Around each rotor of a 170 g quadcopter stands an open side wall that keeps walls and furniture off the blades in bumps at 1.5 m/s; 100,000 of this hand are needed a year. With the motor's axis and the ground as datum and the arm at 0°, blade tips sweep 35.9 mm radius at z 43–45. The wall clips to four level struts that run out from the motor's mount to radius 38.5, 1.2 mm thick with tops at z 31, at 98°, 158°, 218° and 278°, each ending in two barbed prongs (radius 38.2–39.8, catching at z 33.15, 5.9 mm over the barbs), and it crosses the arm, 7.4 mm wide with its top also at z 31. A guard rests on it at z 52.9, between radii 42.1 and 43.5, with hooks that reach out to radius 43 under a ledge at z 49.8, 8.9° either side of 38° and every 60° from there.

Bumps ask for something that bends and springs back, so I choose polypropylene. Two hoops with 1.1 mm walls are joined by six posts, each about 10.6 mm wide.

The windows between the posts would normally need slides. I make the upper hoop's bore 1 mm larger in radius than the lower hoop's outside. Over 18.8 mm of height that is 3°, enough for the two mould halves to shut on each other. The upper hoop's underside is also the ledge for the guard's hooks.

Ribs up to 1.5 mm deep stiffen both edges of each post and still leave about 4.7 mm to the blade tips. That is thin protection, and a hard knock can use it up.

Sockets at the posts' feet sit on the struts, and the prongs snap over their tops. There are five sockets, and the one at 38° stays empty. A thicker block bridges the arm, with 0.15 mm above it and 0.25 mm a side.

CAD program (CadQuery, mm):

```python
"""Drum A."""

import math
import cadquery as cq

DRAFT = 1
LEAD_IN = 0.3
LOW_HOOP_Z, LOW_HOOP_TOP, LOW_HOOP_R = 25.8, 31, 41.2
TOP_HOOP_Z, TOP_HOOP_TOP = 49.8, 52.9
HOOP_WALL = 1.1
HOOP_STEP = 1  # from the lower hoop's outside to the upper hoop's bore: 3 deg of shut-off in the windows
TOP_HOOP_BORE_R = LOW_HOOP_R + HOOP_STEP
TOP_HOOP_R = TOP_HOOP_BORE_R + HOOP_WALL
POST_ANGLES = [38 + 60 * k for k in range(6)]
POST_HALF_ANGLE = 7.4
POST_BEVEL = 40  # gives the posts' edges draft toward both halves of the mould
POST_RIB_YS, POST_RIB_DEPTH = (3.25, 4.4), 1.5
SOCKET_R, SOCKET_HALF, SOCKET_Z, SOCKET_TOP = 37, 3.5, 24.8, 33
SOCKET_SLOT_HALF, SOCKET_BAR = 2.4, 1
SOCKET_ANGLES = POST_ANGLES[:5]
SADDLE_R, SADDLE_HALF, SADDLE_TOP = 36.9, 5.4, 34.8
ARM_TOP = 31
ARM_HALF = 3.7
ARM_PLAY = 0.15
PRONG_END_R = 39.8


def polar(r, angle):
    return r * math.cos(math.radians(angle)), r * math.sin(math.radians(angle))


def slab(x0, x1, y0, y1, z0, z1, draft=DRAFT):
    """A rib or pocket, full size at z0 and narrowing toward z1."""
    inset = (z1 - z0) * math.tan(math.radians(draft))
    return (
        cq.Workplane("XY", origin=((x0 + x1) / 2, (y0 + y1) / 2, z0))
        .rect(x1 - x0, y1 - y0)
        .workplane(offset=z1 - z0)
        .rect(x1 - x0 - 2 * inset, y1 - y0 - 2 * inset)
        .loft(ruled=True)
    )


def along(profile, y0, y1):
    """An outline of (x, z) drawn along Y."""
    return cq.Workplane("XZ", origin=(0, y0, 0)).polyline(profile).close().extrude(y0 - y1)


def spun(shape, angles):
    return cq.Workplane("XY").newObject([shape.rotate((0, 0, 0), (0, 0, 1), angle).val() for angle in angles])


def socket_slots():
    """What is cored from below in the drum: a slot in each socket, and the notch over the arm."""
    slot = slab(SOCKET_R - 1, PRONG_END_R + 0.25, -SOCKET_SLOT_HALF - 0.12, SOCKET_SLOT_HALF + 0.12, SOCKET_Z - 0.5, ARM_TOP)
    notch = slab(SADDLE_R - 1, TOP_HOOP_R, -ARM_HALF - 0.3, ARM_HALF + 0.3, SOCKET_Z - 0.5, ARM_TOP + ARM_PLAY)
    return spun(slot, SOCKET_ANGLES).add(notch)


def make_drum_a():
    low_bore = LOW_HOOP_R - HOOP_WALL
    edge_x, edge_y = polar(LOW_HOOP_R, POST_HALF_ANGLE)
    bevel_x, bevel_y = polar(3, POST_BEVEL)
    post_half = [(edge_x - bevel_x, edge_y - bevel_y), (edge_x, edge_y), (edge_x + bevel_x, edge_y - bevel_y)]
    post_outline = cq.Wire.makePolygon(
        [cq.Vector(x, s * y, LOW_HOOP_TOP) for s in (1, -1) for x, y in post_half[::s]], close=True
    )
    post = cq.Workplane(
        obj=cq.Solid.extrudeLinear(
            cq.Face.makeFromWires(post_outline),
            cq.Vector(TOP_HOOP_BORE_R - LOW_HOOP_R, 0, TOP_HOOP_Z - LOW_HOOP_TOP),
        )
    )
    rib_side = [
        (low_bore - POST_RIB_DEPTH, SOCKET_Z),
        (low_bore + 0.2, SOCKET_Z),
        (low_bore + 0.2, LOW_HOOP_TOP),
        (TOP_HOOP_BORE_R + 0.1, TOP_HOOP_Z - 0.2),
        (TOP_HOOP_BORE_R - 0.6, TOP_HOOP_Z - 0.2),
        (low_bore - POST_RIB_DEPTH + 0.1, SOCKET_TOP + 0.5),
    ]
    rib = along(rib_side, 0, SADDLE_HALF).intersect(
        slab(SOCKET_R, TOP_HOOP_R, *POST_RIB_YS, SOCKET_Z, TOP_HOOP_Z, 0.52)
    )

    # the upper hoop is wider than the lower, so the windows need no slides
    drum = (
        cq.Workplane("XZ")
        .polyline([
            (low_bore - 0.1, LOW_HOOP_Z),
            (LOW_HOOP_R - 0.1, LOW_HOOP_Z),
            (LOW_HOOP_R, LOW_HOOP_TOP),
            (TOP_HOOP_R - 0.05, TOP_HOOP_Z),
            (TOP_HOOP_R, TOP_HOOP_TOP),
            (TOP_HOOP_BORE_R + LEAD_IN, TOP_HOOP_TOP),
            (TOP_HOOP_BORE_R + 0.05, TOP_HOOP_TOP - 0.6),
            (TOP_HOOP_BORE_R, TOP_HOOP_Z),
            (low_bore, LOW_HOOP_TOP),
        ])
        .close()
        .revolve(360, (0, 0, 0), (0, 1, 0))
    )
    windows = (
        cq.Workplane("XY", origin=(0, 0, LOW_HOOP_TOP))
        .circle(TOP_HOOP_R + 3)
        .extrude(TOP_HOOP_Z - LOW_HOOP_TOP)
        .cut(spun(post, POST_ANGLES))
    )
    drum = drum.cut(windows)

    socket = slab(SOCKET_R, low_bore + 0.5, -SOCKET_HALF, SOCKET_HALF, SOCKET_Z, SOCKET_TOP)
    drum = drum.union(spun(socket, SOCKET_ANGLES))
    # stiffen the posts along both edges
    drum = drum.union(spun(rib, POST_ANGLES)).union(spun(rib.mirror("XZ"), POST_ANGLES))
    # bridges the arm
    drum = drum.union(slab(SADDLE_R, LOW_HOOP_R - 0.5, -SADDLE_HALF, SADDLE_HALF, SOCKET_Z, SADDLE_TOP))

    drum = drum.cut(socket_slots())
    prong_x0, prong_x1 = SOCKET_R + SOCKET_BAR, PRONG_END_R + 0.1
    prong_way = (
        cq.Workplane("XY", origin=((prong_x0 + prong_x1) / 2, 0, ARM_TOP - 1))
        .rect(prong_x1 - prong_x0, 2 * SOCKET_SLOT_HALF)
        .extrude(SOCKET_TOP - ARM_TOP + 2)
    )
    return drum.cut(spun(prong_way, SOCKET_ANGLES))


result = make_drum_a()
```
